In our refractometer, light goes through a quartz cell to a mirror behind it and comes back the same way. Only light that has crossed both liquid chambers carries the signal; the rest must be stopped at the cell's front face.

Heights count from the floor of the channel in which the cell stands, widths from its middle.

- Channel: 24 mm wide, covered at a height of 26.
- Cell: 10 mm wide, 18 high, 12 deep.
- Chambers: one behind the other, 1.5 mm wide and 7 high, with their middle at 13.
- Mirror: 13 mm wide, from 2 to 24 high.
- The cap on top of the cell ends 0.5 mm behind the cell's front face.

The channel is kept at 40 °C. The part is lined up by eye on the chambers when it is fitted. 200 a year.

Light can stray past the cell as well as through its clear quartz, since the mirror is wider and taller than the cell. The mask therefore has to cover the mirror, not only the cell: it is 18 mm wide and 25 high. That leaves 3 mm to each channel wall for lining up, and 0.5 mm under the cover. Below, it leaves 0.5 mm too: a sheet that stood on the channel's floor couldn't be lined up downward, and would lift the cell if it were glued low. The sheet still reaches 1.5 mm below the mirror.

Its one opening is an upright slot, 1 mm wide and 6 high, centred at 13. The chambers are 1.5 x 7, so the slot may sit 0.25 mm off to the side or 0.5 mm off in height and still pass only light that crosses liquid.

It is cut by laser from 0.5 mm 5052 aluminium; thin sheet keeps the slot's edges from shading slanting rays. Black anodising alone doesn't stop reflections back to the sensor: the sheet lies parallel to the mirror, and over the mirror's 13 x 22 mm it has some 47 times the slot's area, so a shine of only 2% would send back about as much light as the slot lets through. The sheet must therefore be etched matt before it is anodised, which scatters what is left. The mask is flat and is glued to the cell's front face. The cap above stands back from that face, so the sheet can run straight up past it.

CAD program (FreeCAD, mm):

```python
"""Cell mask. Covers the cell's face and the mirror behind it: only light that crosses both chambers comes back.

Drawn lying flat: x is the width from the channel's middle, y the height above its floor.
BENCH_HEIGHT and LENS_Z count from the underside of the block that the channel is cut into, 12 mm below that floor.
"""

import FreeCAD as App
import Part
from FreeCAD import Vector

BENCH_HEIGHT = 38
TUNNEL_DEPTH = 26
SLIT_THICK = 0.5
LENS_Z = 25
CELL_WINDOW = (1, 6)
CELL_MASK = (18, TUNNEL_DEPTH - 1)  # leaves 0.5 above the floor and 0.5 under the cover, for lining up
TUNNEL_FLOOR = BENCH_HEIGHT - TUNNEL_DEPTH

width, height = CELL_MASK
mask = Part.makeBox(width, height, SLIT_THICK, Vector(-width / 2, (TUNNEL_DEPTH - height) / 2, 0))

# upright window with round ends
r = CELL_WINDOW[0] / 2
middle = LENS_Z - TUNNEL_FLOOR
top = middle + CELL_WINDOW[1] / 2 - r
bottom = middle - CELL_WINDOW[1] / 2 + r
outline = Part.Wire([
    Part.LineSegment(Vector(r, bottom, 0), Vector(r, top, 0)).toShape(),
    Part.Arc(Vector(r, top, 0), Vector(0, top + r, 0), Vector(-r, top, 0)).toShape(),
    Part.LineSegment(Vector(-r, top, 0), Vector(-r, bottom, 0)).toShape(),
    Part.Arc(Vector(-r, bottom, 0), Vector(0, bottom - r, 0), Vector(r, bottom, 0)).toShape(),
])
window = Part.Face(outline).extrude(Vector(0, 0, SLIT_THICK))

result = mask.cut(window)
Part.show(result)
```
